The arm's two parallel links need a bearing housing at each end: four an arm, 480 a year, all alike. Each housing is welded across the end of a rectangular tube 60 mm wide and 60 or 100 mm high; the tube's end will be coped to fit.

Take the middle of the housing as datum, with its axis across the link. It turns in a fork whose cheeks stand 47.5 mm to each side. Two sealed roller bearings, 72 mm outside and 28 mm wide, go in from the ends and should sit as far apart as the fork allows. A spacer between their inner rings needs a bore of at least 61.5 mm. The pivot carries about 22 kN across its axis and swings through 60°. Both links must have the same distance between centres.

This is a round housing with two bearing seats, so I turn it from S355 hollow bar, which welds readily to the link.

It is 90 mm long, which leaves 2.5 mm to each cheek for the tolerance of a welded fork. The seats are 28 mm deep, so the bearings finish flush with the ends. Between them a 62 mm waist leaves a 5 mm shoulder for each outer ring and lets the spacer through.

The outside is 90 mm, giving 9 mm of wall round the seats. Bearing pressure is only 22,000 / (2 × 28 × 72) = 5.5 MPa; the wall is there to carry the weld.

Welding would still pull the seats out of round. They are therefore bored to 71.96 mm afterwards, in a jig that sets the centres of both links alike. The model shows them finished; for welding they are turned to only 70 mm, which leaves 1 mm a side to bore. The bearings press in, and 1 mm chamfers lead them.

The model, in CadQuery:

```python
"""Link eye."""

import cadquery as cq

CUP_FIT = 0.04
EYE_D, EYE_L, EYE_WAIST = 90, 90, 62
ROLLER_OD = 72
ROLLER_W = 28

end, seat, od = EYE_L / 2, EYE_L / 2 - ROLLER_W, ROLLER_OD - CUP_FIT
eye = (
    cq.Workplane("XZ")
    .polyline(
        [
            (EYE_D / 2, -end),
            (EYE_D / 2, end),
            (od / 2, end),
            (od / 2, seat),
            (EYE_WAIST / 2, seat),
            (EYE_WAIST / 2, -seat),
            (od / 2, -seat),
            (od / 2, -end),
        ]
    )
    .close()
    .revolve(360, (0, 0, 0), (0, 1, 0))
    .faces("<Z or >Z")
    .edges()
    .chamfer(1)
)

result = eye
```
